A sliding stop block runs in an open slideway in a robot's cast base. It needs a lid that keeps it down yet lets its post through. Datum: the milled face round the slideway, and the slideway's centre.

- The milled face measures 326 by 96 mm; the slideway in it is 280 by 45.2 mm.
- Eight M8 threads lie 45 and 105 mm either side of centre, in two rows 68 mm apart.
- The block's foot is 44.45 mm wide and 80 long, just below the face. Its post is 36 mm long and 30 wide, with square corners. It travels 64 mm each way, then squeezes a rubber cushion by up to 18 mm more.
- When pushed hard the block tips, and one end of its foot lifts with up to 15 kN.
- A lug sweeps over everything at 21 mm above the face.
- Yearly need: 800.

Flat plate is enough: the part has one slot, eight holes and no third dimension. It is laser cut from S235 and painted.

The lug sets the thickness. An M8 head is 8 mm high, so a 9.53 mm plate puts the heads at 17.5 mm, 3.5 mm under the lug. The lift asks for most of that thickness: 7.5 kN on each side, about 15 mm inside the screw row and spread over some 60 mm of plate, bends it at roughly 125 MPa.

The slot is 32 mm wide, 1 mm a side round the post, and still covers 6 mm of the foot along each edge. It is 206 mm long: 36 for the post, 128 for its travel, 18 at each end for the squeezed cushion and 3 at each end to spare. Its corners have a radius of 2 mm. In a slot of 200 mm with 5 mm corners, the post's square corners, 1 mm from the slot's sides, would strike after 16 mm of squeeze, 2 mm too soon. Here they could go 2.7 mm further at full squeeze, and still 1 mm when the play of the screws in their holes and of the foot in the slideway adds up against them.

The outline, 322 by 92 mm, stays just inside the milled face.

The part in FreeCAD (millimetres):

```python
"""Stop keeper."""

import FreeCAD as App
import Part
from FreeCAD import Vector

CLEAR = 9  # ISO 273, medium, for M8

SLIDE_TRAVEL = 64
SLIDER_POST = (36, 30, 62)
CUSHION = (36, 40, 18)
KEEPER, KEEPER_SLOT = (322, 92, 9.53), (SLIDER_POST[0] + 2 * SLIDE_TRAVEL + CUSHION[0] + 6, SLIDER_POST[1] + 2)  # the slot ends 3 mm beyond the post at full squeeze
KEEPER_BOLTS = [(u, v) for u in (-105, -45, 45, 105) for v in (-34, 34)]


def rounded_block(w, h, height, r):
    """A block centred on the z axis, with rounded upright edges."""
    block = Part.makeBox(w, h, height, Vector(-w / 2, -h / 2, 0))
    upright = [e for e in block.Edges if abs(e.Vertexes[0].Z - e.Vertexes[1].Z) > height / 2]
    return block.makeFillet(r, upright)


keeper = rounded_block(*KEEPER, 10)
slot = rounded_block(*KEEPER_SLOT, KEEPER[2], 2)  # small corners, since the post's are square
screws = [Part.makeCylinder(CLEAR / 2, KEEPER[2], Vector(u, v, 0)) for u, v in KEEPER_BOLTS]

result = keeper.cut([slot] + screws)
Part.show(result)
```
